Rear body of a toy aircraft, by which a child also grips it. Datum: y aft, z up from the table.

- Cabin: rear end at y = 73, 59 wide, z = 30 to 65. A drawer slides out above at z = 64, so nothing may stand higher.
- Spigot on the cabin: 54.4 wide, z = 32 to 61.4, 3 thick.
- Fin: 3 thick, put in from above on the middle line, with tabs at y = 114–130 down to z = 55, y = 168–198 down to 48, and y = 188–198 down to 41.
- Tailplane: 3 thick, underside z = 43, slid in from behind up to y = 182. Its middle ends at y = 205.
- Loads: 50 N squeeze at y = 100; 30 N sideways on the fin's tip at z = 105; 30 N down on the tailplane's tip, 56 mm out.
- Light, since it hangs behind the wheels. Five a year.

The grip wants a closed, smooth body and the balance wants a light one, so this is a shell with a 1.6 mm wall. Sintered PA12 gives it in one piece without a seam, and the loose powder leaves by the open mouth.

It tapers from 59 x 33.5 mm to 24 x 13.5 mm over 132 mm, with rounded edges. The inside is parallel for the first 4 mm, to sit squarely on the spigot.

The flat sides are weakest where the hand squeezes. Three inner ribs, 3 mm high, stand at y = 92, 111 and 135, so the 50 N at y = 100 falls between two of them. The squeeze still has to be tested.

Behind y = 180 the cone is solid. There the tailplane's slot and the fin's deepest mortise cross, and a thin wall would give the glue little hold. The fin's last tab goes down past the tailplane and locks it in. All slots are 3.3 mm wide for 3 mm sheet.

The model, in FreeCAD:

```python
"""Tail cone."""

import math

import FreeCAD as App
import Part
from FreeCAD import Vector

SHEET = 3
PRINT_FIT = 0.15  # a side, where a printed piece mates
SLIDE = 0.3  # room under the ends of the fin's tabs
CHORD = 60
WING_Z = 82  # here only the height of the boxes that cut the fin's mortises, ample to pass the cone's top
HALF_W = 29.5
FLOOR_Z = 30
CABIN_REAR = 73
SILL_R = 1
CONE_ROOT = (CABIN_REAR, HALF_W, FLOOR_Z, 63.5, SILL_R, 4)
CONE_END = (205, 12, 38, 51.5, 4, 4.5)
CONE_END_R = 1.5
CONE_WALL, CONE_MOUTH, CONE_ROOM_END = 1.6, 4, 180
CONE_RIB_YS, CONE_RIB_H = (92, 111, 135), 3
TAILPLANE_Z = 43
TAILPLANE = [(0, 182), (15, 182), (56.5, 190), (56.5, 209), (17, 216.5), (11.5, CONE_END[0]), (0, CONE_END[0])]
TAIL_R = 1
FIN_TABS = [(122, 16, 55), (183, 30, 48), (193, 10, 41)]  # y, length, z of the end


def section(y, half, bottom, top, lower_r, upper_r):
    """The outline across the cone at y, with rounded corners."""
    def line(*points):
        return Part.LineSegment(*[Vector(x, y, z) for x, z in points]).toShape()

    def arc(*points):
        return Part.Arc(*[Vector(x, y, z) for x, z in points]).toShape()

    # from the sides of a corner to the middle of its arc
    low = lower_r * (1 - math.sqrt(0.5))
    up = upper_r * (1 - math.sqrt(0.5))
    return Part.Wire([
        line((-half + lower_r, bottom), (half - lower_r, bottom)),
        arc((half - lower_r, bottom), (half - low, bottom + low), (half, bottom + lower_r)),
        line((half, bottom + lower_r), (half, top - upper_r)),
        arc((half, top - upper_r), (half - up, top - up), (half - upper_r, top)),
        line((half - upper_r, top), (-half + upper_r, top)),
        arc((-half + upper_r, top), (-half + up, top - up), (-half, top - upper_r)),
        line((-half, top - upper_r), (-half, bottom + lower_r)),
        arc((-half, bottom + lower_r), (-half + low, bottom + low), (-half + lower_r, bottom)),
    ])


def inside(y, half, bottom, top, lower_r, upper_r, wall):
    """The row of the room behind a wall."""
    return y, half - wall, bottom + wall, top - wall, max(lower_r - wall, TAIL_R), max(upper_r - wall, TAIL_R)


def cone_at(y):
    """Half width, bottom, top and corner radii of the tail cone at y."""
    share = (y - CONE_ROOT[0]) / (CONE_END[0] - CONE_ROOT[0])
    return [a + (b - a) * share for a, b in zip(CONE_ROOT[1:], CONE_END[1:])]


def room_at(y, wall=CONE_WALL):
    """The row of the room inside the cone; its mouth is parallel, to take the cabin's spigot."""
    return inside(y, *cone_at(max(y, CABIN_REAR + CONE_MOUTH)), wall)


def cone_room():
    """What is hollow: all but the skin, the ribs under the hand's grip, and the solid end."""
    room = Part.makeLoft(
        [section(*room_at(y)) for y in (CABIN_REAR, CABIN_REAR + CONE_MOUTH, CONE_ROOM_END)], True, True)
    forward = Vector(0, -CONE_WALL, 0)
    for y in CONE_RIB_YS:
        room = room.cut(Part.Face(section(y, *CONE_ROOT[1:])).extrude(forward))
        room = room.fuse(Part.Face(section(*room_at(y, CONE_WALL + CONE_RIB_H))).extrude(forward))
    return room.removeSplitter()


cone = Part.makeLoft([section(*CONE_ROOT), section(*CONE_END)], True, True)
end_edges = [e for e in cone.Edges if e.CenterOfMass.y > CONE_END[0] - 0.01]
cone = cone.makeFillet(CONE_END_R, end_edges)
cone = cone.cut(cone_room())

for y, length, end in FIN_TABS:  # mortises for the fin
    width, depth = SHEET + 2 * PRINT_FIT, length + 2 * PRINT_FIT
    cone = cone.cut(Part.makeBox(width, depth, WING_Z, Vector(-width / 2, y - depth / 2, end - SLIDE)))

cone = cone.cut(Part.makeBox(  # slot for the tailplane
    2 * HALF_W, CHORD, SHEET + 2 * PRINT_FIT,
    Vector(-HALF_W, TAILPLANE[0][1] - PRINT_FIT, TAILPLANE_Z - PRINT_FIT)))

result = cone
Part.show(result)
```
